The whole gripper and its payload, 1.4 kN at most, hang from this flange, which joins the top of an upright pneumatic cylinder to a coupling block above it. The cylinder's end is 75.5 mm square with four M8 threads, 16 deep, on a 56.5 mm square. From its centre, the coupling block has two M8 threads in its underside at x = ±17, y = 12 mm and rests flat on the flange. A bracket for a junction box is screwed on top with two M5 screws at x = ±11, y = 31 mm. The cylinder's face must stay flat against the flange. Indoors; 40 a year.

Strength isn't the problem. Taken as a beam, half the load at 28 mm from the centre gives 700 × 28 / (84 × 12.7² / 6) = 9 MPa. Thickness comes from the screws: the coupling block's two are driven from below and must sink under the cylinder's face. In 12.7 mm of S355 their countersinks are about 4.5 mm deep, which leaves 8 mm of steel above them.

The plate is laser-cut, 84 mm square, a little over the cylinder's end, with 6 mm corners. Four 9 mm holes take the cylinder's M8 screws from above; 25 mm screws reach 12 mm into its threads. The bracket's two holes are tapped M5 right through, 11 mm from the rear edge. Zinc plating keeps both faces flat and the threads usable.

The part in build123d (millimetres):

```python
"""Tool flange."""

from build123d import *

SLAB = 12.7
CLEAR = {3: 3.4, 4: 4.5, 5: 5.5, 6: 6.6, 8: 9, 10: 11}  # clearance holes
CYL_TG = 56.5
FLANGE_W = 84
COUPLING_FEET = [(-17, 12), (17, 12)]
STAY_X = 11
STAY_FOOT = 31
DOWN = (Align.CENTER, Align.CENTER, Align.MAX)
CUT = Mode.SUBTRACT
BELOW = (0, 0, -1)
SIDES = (-1, 1)


def seat(point, normal, x_dir=None):
    """A place on a face: its z points out of the face."""
    return Plane(point, x_dir=x_dir, z_dir=normal).location


def facing(normal, *points):
    return Locations(*[seat(p, normal) for p in points])


def square(x, y):
    """Four points, x by y apart."""
    return [(i * x / 2, j * y / 2) for i in SIDES for j in SIDES]


def bore(d, depth, lead=0.0):
    """A hole down from each current location, with a lead-in at its mouth."""
    Cylinder(d / 2, depth, align=DOWN, mode=CUT)
    if lead:
        Cone(d / 2, d / 2 + lead, lead, align=DOWN, mode=CUT)


def countersunk(d, depth):
    """For ISO 10642."""
    bore(CLEAR[d], depth, (2.24 * d - CLEAR[d]) / 2)


with BuildPart() as flange:
    with BuildSketch():
        RectangleRounded(FLANGE_W, FLANGE_W, 6)
        with Locations(*square(CYL_TG, CYL_TG)):  # ISO 21287, bore 63
            Circle(CLEAR[8] / 2, mode=CUT)
        with Locations((-STAY_X, STAY_FOOT), (STAY_X, STAY_FOOT)):
            Circle(2.5, mode=CUT)
    extrude(amount=SLAB)
    with facing(BELOW, *COUPLING_FEET):
        countersunk(8, SLAB)

result = flange.part
```
